Design the removable front half of a router's spindle clamp. The user takes it off to change the spindle or to slide it up and down, so everything must be reached from the front with a hex key.

The spindle is a steel cylinder, 52 mm across, and its axis at the clamp's mid-height is the datum. The rear half ends 0.5 mm behind the axis. It has four M4 threads, 13 mm deep, 31 mm to each side and 15 mm above and below.

The cutter's tip is 103 mm below the datum and sees up to 50 N from any side. The grip must hold by friction and not mark the spindle. Expect wood dust and frequent opening. The yearly number is 300.

Friction needs a bore that fits the spindle all round, so the cap is milled from 6061-T6 with a 52 mm seat, 52 mm high. Outline and seat are cut in one set-up, then the screw ledges and holes.

The cap ends 0.5 mm ahead of the axis. With the rear half that leaves a 1 mm gap, so the screws close on the spindle before the halves meet.

A forward push at the tip loads the lower pair of screws most: 50 x (103 + 15) / 30 = 197 N, about 98 N each, which is little for M4.

The cap is 72 mm wide. Flat ledges 18 mm ahead of the axis seat the screw heads, so an M4 x 30 reaches 11.5 mm into the rear threads. The holes are 4.5 mm. Between the ledges the front slopes in round the spindle and leaves 6 mm of wall at its thinnest.

The model, in build123d:

```python
"""Clamp cap."""

import math
from build123d import *

X, Y, Z = Vector(1, 0, 0), Vector(0, 1, 0), Vector(0, 0, 1)
SIDES = (-1, 1)
CLEAR = {3: 3.4, 4: 4.5, 5: 5.5}
SPINDLE_D = 52
CLAMP_W, CLAMP_H, CLAMP_GAP = 72, 52, 1
CAP_EDGE = [(CLAMP_W / 2, 18), (26.5, 18), (26.5, 23.2), (10, 32)]  # half the cap, across and ahead of the spindle
CLAMP_ROW = 15
CLAMP_SCREWS = [(i * 31, j * CLAMP_ROW) for i in SIDES for j in SIDES]


def outline(corners, radius=0, holes=(), keep=0):
    """A polygon with rounded corners (but for the first `keep`), less holes given as (diameter, places)."""
    with BuildSketch() as sketch:
        turn = sum(a[0] * b[1] - a[1] * b[0] for a, b in zip(corners, [*corners[1:], corners[0]]))
        Polygon(*(corners if turn > 0 else corners[::-1]), align=None)
        if radius:
            fillet([v for v in sketch.vertices() if all(math.dist((v.X, v.Y), c) > 0.01 for c in corners[:keep])], radius)
        for d, places in holes:
            with Locations(*places):
                Circle(d / 2, mode=Mode.SUBTRACT)
    return sketch.sketch


def both_halves(half):
    return [*half, *[(-x, y) for x, y in half[::-1]]]


def on(origin, z=Z, x=None):
    """The place whose z axis, and x axis if it matters, point as given."""
    return Plane(Vector(origin), x_dir=x or (Y if abs(z.X) > 0.5 else X), z_dir=z).location


def clamp_cap_outline(edge):
    return outline(both_halves([(CLAMP_W / 2, -CLAMP_GAP / 2), *[(x, -y) for x, y in edge]]), holes=[(SPINDLE_D, [(0, 0)])])


with BuildPart() as cap:
    extrude(clamp_cap_outline(CAP_EDGE), amount=CLAMP_H / 2, both=True)
    with Locations(*[on((x, 0, z), Y) for x, z in CLAMP_SCREWS]):
        Hole(CLEAR[4] / 2)

result = cap.part
```
